This long dress hides an indoor robot's chassis; 300 are needed yearly, without visible seams. From the floor point between the drive wheels, y rearward, its hem rests at height 30 on six supports, screwed with M5 and forked so that it can slide outward, at (±245, ±108) and (±62, -217) and must pass over a 458 × 424 mm chassis plate centred at y -10, with 95 mm front corners, 100 mm rear corners and a 200 mm front notch to y -201, while its top enters a waist shell whose inside reaches x ±96, y -82 and 72 from height 920, crossed at height 930 by 8 mm spacers, one in front and two behind, 24 mm apart. A 76 mm lidar at y -175, height 156 to 197, needs a level view of 200 degrees, a 22 mm sensor barrel looks out in front at height 795, 30 degrees down from the dress's normal, a 160 × 95 mm battery at height 78 leaves at the back, behind a cover held by six M4 screws at x ±107, heights 110, 294 and 478, and the air may be damp.

A seamless hollow form at 300 a year points to rotational moulding: one simple tool and no joint to fill. The material is PA6 with a 4 mm wall. Damp can make it grow by 0.8%, which is 7 mm over its 914 mm of height, so it is held down at the hem and floats at the top. The hem grows too, by 2 mm at each side support, and slides outward in the forks.

The collar keeps 2.5 mm to the waist shell all round. Its slots, 16 mm wide in front and 40 mm behind, start at height 918, so it can rise past the spacers.

The lidar looks through a moulded slot with a level floor at 156 mm, running back to y -72. An 82 mm hole in the slot's floor clears the lidar by 3 mm. With a level roof too, the slot would run for about 150 mm without draft, and the shrinking nylon would grip the mould's core between floor and roof. So the roof rises 3 degrees toward the front, from 203 to 211 mm.

The hem turns inward round a 470 × 440 mm opening, with two lands at the plate's notch. A rear opening of 190 × 436 mm passes the battery. Openings are routed, and the skirt is painted.

The model, in CadQuery:

```python
"""Skirt."""

import math
import cadquery as cq

SIDES = (1, -1)  # left, right
WALL = 4
TRIM = 8  # the moulding is closed twice this far above the collar's end
RING_POINTS = 32
HEM_Z, HEM_R = 30, 8
WAIST_Z = 920
SPINE_Y = 15  # y of the collar's widest line
WAIST = (100, -86, 76)  # half width, front, back
WAIST_FULL = (2.5, 2.7)
COLLAR_H, COLLAR_GAP = 24, 2.5  # the skirt's end floats inside the waist
COLLAR_SLOT_W, COLLAR_SLOT_Z = 16, WAIST_Z - 2  # open round the waist spacers: damp nylon may grow 7 mm
COLLAR = tuple(v - math.copysign(WALL + COLLAR_GAP, v) for v in WAIST)
SKIRT_ROWS = [(15, 277, -245, 233, -35, 3.4, 3.2), (150, 259, -229, 212, -28, 3.4, 3.1), (275, 239, -212, 191, -21, 3.3, 3), (435, 207, -186, 163, -12, 3.2, 2.9),
              (595, 170, -155, 132, -3, 3, 2.8), (730, 136, -126, 106, 4, 2.8, 2.7), (830, 112, -101, 87, 10, 2.6, 2.7), (885, 100, -87, 76, 13, *WAIST_FULL),
              (WAIST_Z, *COLLAR, SPINE_Y, *WAIST_FULL), (970, *COLLAR, SPINE_Y, *WAIST_FULL)]
SLOT_FLOOR, SLOT_TOP, SLOT_BACK, SLOT_R, LIP_R = 156, 203, -72, 10, 14  # lidar slot; its top is measured at the back
SLOT_DRAFT = 3  # degrees; the slot's roof rises toward the front, to free the mould's core
HEM_OPENING = (470, 440, 102)  # width, length, corner radius
HEM_OPENING_Y = -10
HEM_LUG_W, HEM_LUG_Y, HEM_LUG_GAP = 160, -205, 116  # lands for the front brackets; the lidar passes between them
RANGER_Z = 795
RANGER_TILT = 30  # down from the skirt's normal: it sees table tops, seats and the floor from 1 m ahead, and not its own tray
RANGER_HOLE = 22.5
HATCH = (190, 436, 20)  # service opening in the back of the skirt
HATCH_Z = 294
COVER_SCREWS = [(s * 107, HATCH_Z + 184 * k) for k in (-1, 0, 1) for s in SIDES]
WAIST_SCREW_X = 12
HEM_NUTS = [(s * 245, y) for y in (-108, 108) for s in SIDES] + [(s * 62, -217) for s in SIDES]  # x, y
LIDAR_Y = -175
LIDAR_D = 76
LIDAR_OPENING = LIDAR_D + 6  # it stands on the chassis, clear of the skirt
RIVNUT_HOLE = {4: 6, 5: 7}


def turns():
    return [(math.cos(t), math.sin(t)) for t in (2 * math.pi * k / RING_POINTS for k in range(RING_POINTS))]


def level_ring(z, half, front, back, mid, n_front, n_back):
    """Points of a level section whose front and back differ."""
    ring = []
    for c, s in turns():
        n, deep = (n_back, back - mid) if c > 0 else (n_front, mid - front)
        r = (abs(c) ** n + abs(s) ** n) ** (-1 / n)
        ring.append(cq.Vector(-half * r * s, mid + deep * r * c, z))
    return ring


def faired(rows, count):
    """Many rows, on smooth curves that pass through the given ones and never overshoot them."""
    steps = [math.dist(a, b) ** 0.7 for a, b in zip(rows, rows[1:])]
    rates = [[(v - u) / h for u, v in zip(a, b)] for a, b, h in zip(rows, rows[1:], steps)]
    inner = [[math.copysign(min(abs(p * h + q * g) / (g + h), 2.5 * abs(p), 2.5 * abs(q)), p) if p * q > 0 else 0 for p, q in zip(a, b)]
             for a, b, g, h in zip(rates, rates[1:], steps, steps[1:])]
    slopes, out = [rates[0], *inner, rates[-1]], []
    for i in range(count):
        s, k = i * sum(steps) / (count - 1), 0
        while k < len(steps) - 1 and s > steps[k]:
            s, k = s - steps[k], k + 1
        t, h = s / steps[k], steps[k]
        out.append([(1 + 2 * t) * (1 - t) ** 2 * a + t * (1 - t) ** 2 * h * p + t * t * (3 - 2 * t) * b + t * t * (t - 1) * h * q
                    for a, b, p, q in zip(rows[k], rows[k + 1], slopes[k], slopes[k + 1])])
    return out


def inset(rings, wall):
    """The same rings, one wall further in along the skin's normal."""
    if not wall:
        return rings
    return [[p - (ring[(i + 1) % len(ring)] - ring[i - 1]).cross(after[i] - before[i]).normalized() * wall for i, p in enumerate(ring)]
            for before, ring, after in zip(rings[:1] + rings, rings, rings[1:] + rings[-1:])]


def flattened(ring):
    middle = sum(ring, cq.Vector()) * (1 / len(ring))
    normal = sum(((a - middle).cross(b - middle) for a, b in zip(ring, ring[1:] + ring[:1])), cq.Vector()).normalized()
    return [p - normal * (p - middle).dot(normal) for p in ring]


def closed_spline(ring):
    return cq.Edge.makeSpline(ring, periodic=True, parameters=list(range(len(ring) + 1)))


def lofted(rings, step):
    """A solid through sections at even steps along the rings."""
    run = [0]
    for a, b in zip(rings, rings[1:]):
        run.append(run[-1] + sum((q - p).Length for p, q in zip(a, b)) / len(a))
    count = round(run[-1] / step)
    between = []
    for k in range(1, count):
        s = run[-1] * k / count
        i = max(j for j, v in enumerate(run) if v <= s)
        t = (s - run[i]) / (run[i + 1] - run[i])
        between.append([p + (q - p) * t for p, q in zip(rings[i], rings[i + 1])])
    sections = [flattened(rings[0]), *between, flattened(rings[-1])]
    return cq.Solid.makeLoft([cq.Wire.assembleEdges([closed_spline(r)]) for r in sections])


def skirt_loft(wall=0):
    return lofted(inset([level_ring(*r) for r in faired(SKIRT_ROWS, 160)], wall), 24)


def on_skirt(body, x, z, way=1):
    """The plane that touches the skirt's back there, or with way -1 its front."""
    inside = cq.Edge.makeLine(cq.Vector(x, 0, z), cq.Vector(x, way * 400, z)).intersect(body)
    point = max((v.Center() for v in inside.Vertices()), key=lambda p: way * p.y)
    normal = cq.Workplane(obj=body).faces("%BSPLINE").val().normalAt(point)
    return cq.Plane(origin=point, xDir=cq.Vector(0, 0, 1).cross(normal), normal=normal)


def skirt_form(wall=0):
    """The skirt as it leaves the mould, or with a wall the room inside it."""
    bottom, top = HEM_Z + wall, WAIST_Z + COLLAR_H + 2 * TRIM - wall
    # lidar slot
    back, front, floor = SLOT_BACK + wall, SLOT_BACK - 400, SLOT_FLOOR - wall
    roof = [(y, SLOT_TOP + wall + (SLOT_BACK - y) * math.tan(math.radians(SLOT_DRAFT))) for y in (back, front)]
    slot = (
        cq.Workplane("YZ")
        .polyline([(back, floor), *roof, (front, floor)])
        .close()
        .extrude(400, both=True)
        .edges("|X and >Y")
        .fillet(SLOT_R + wall)
    )
    return (
        cq.Workplane(obj=skirt_loft(wall))
        .intersect(cq.Workplane("XY", origin=(0, 0, bottom)).box(800, 800, top - bottom, centered=(True, True, False)))
        .cut(slot)
        .faces("%BSPLINE")
        .edges()
        .filter(lambda e: SLOT_FLOOR - LIP_R < e.Center().z < SLOT_TOP + LIP_R)
        .fillet(LIP_R - wall)
        .faces("<Z")
        .edges()
        .fillet(HEM_R - wall)
    )


def hem_opening():
    width, length, radius = HEM_OPENING
    hem = cq.Workplane("XY", origin=(0, 0, HEM_Z))
    half, deep = HEM_LUG_W / 2 + 20, 30
    top = half - deep / math.tan(math.radians(55))
    lugs = (
        hem.polyline([(-half, HEM_LUG_Y - deep), (half, HEM_LUG_Y - deep), (top, HEM_LUG_Y), (-top, HEM_LUG_Y)])
        .close()
        .extrude(2 * WALL, both=True)
    )
    gap = hem.center(0, LIDAR_Y).circle(HEM_LUG_GAP / 2).extrude(2 * WALL, both=True)
    return (
        cq.Workplane("XY", origin=(0, HEM_OPENING_Y, HEM_Z))
        .rect(width, length)
        .extrude(2 * WALL, both=True)
        .edges("|Z")
        .fillet(radius)
        .cut(lugs)
        .union(gap)
        .edges("|Z")
        .filter(lambda e: e.Center().y < 0 and abs(e.Center().x) < 0.7 * HEM_LUG_W)
        .fillet(10)
    )


def collar_slots():
    """Middle in y, and width."""
    return [(COLLAR[1], COLLAR_SLOT_W), (COLLAR[2], COLLAR_SLOT_W + 2 * WAIST_SCREW_X)]


body = skirt_loft()
seats = [on_skirt(body, *spot) for spot in COVER_SCREWS]

hatch = (
    cq.Workplane("XZ", origin=(0, 0, HATCH_Z))
    .rect(HATCH[0], HATCH[1])
    .extrude(-300)
    .edges("|Y")
    .fillet(HATCH[2])
)
hem_nuts = (
    cq.Workplane("XY", origin=(0, 0, HEM_Z))
    .pushPoints(HEM_NUTS)
    .circle(RIVNUT_HOLE[5] / 2)
    .extrude(1.5 * WALL, both=True)
)
lidar = cq.Workplane("XY", origin=(0, LIDAR_Y, SLOT_FLOOR)).circle(LIDAR_OPENING / 2).extrude(2 * WALL, both=True)
# on the skirt's front, looking along the ranger's axis
ranger = (
    cq.Workplane(on_skirt(body, 0, RANGER_Z, -1))
    .transformed(rotate=(RANGER_TILT, 0, 0))
    .circle(RANGER_HOLE / 2)
    .extrude(4 * WALL, both=True)
)

skirt = (
    skirt_form()
    .cut(cq.Workplane("XY", origin=(0, 0, WAIST_Z + COLLAR_H)).box(800, 800, 100, centered=(True, True, False)))
    .cut(skirt_form(WALL))
    .cut(hem_opening())
    .cut(hatch)
    .cut(hem_nuts)
    .cut(lidar)
    .cut(ranger)
)
for seat in seats:
    skirt = skirt.cut(cq.Workplane(seat).circle(RIVNUT_HOLE[4] / 2).extrude(1.5 * WALL, both=True))
for y, width in collar_slots():
    skirt = skirt.cut(
        cq.Workplane("XY", origin=(0, y, COLLAR_SLOT_Z)).box(width, 6 * WALL, 2 * COLLAR_H, centered=(True, True, False))
    )

result = skirt
```
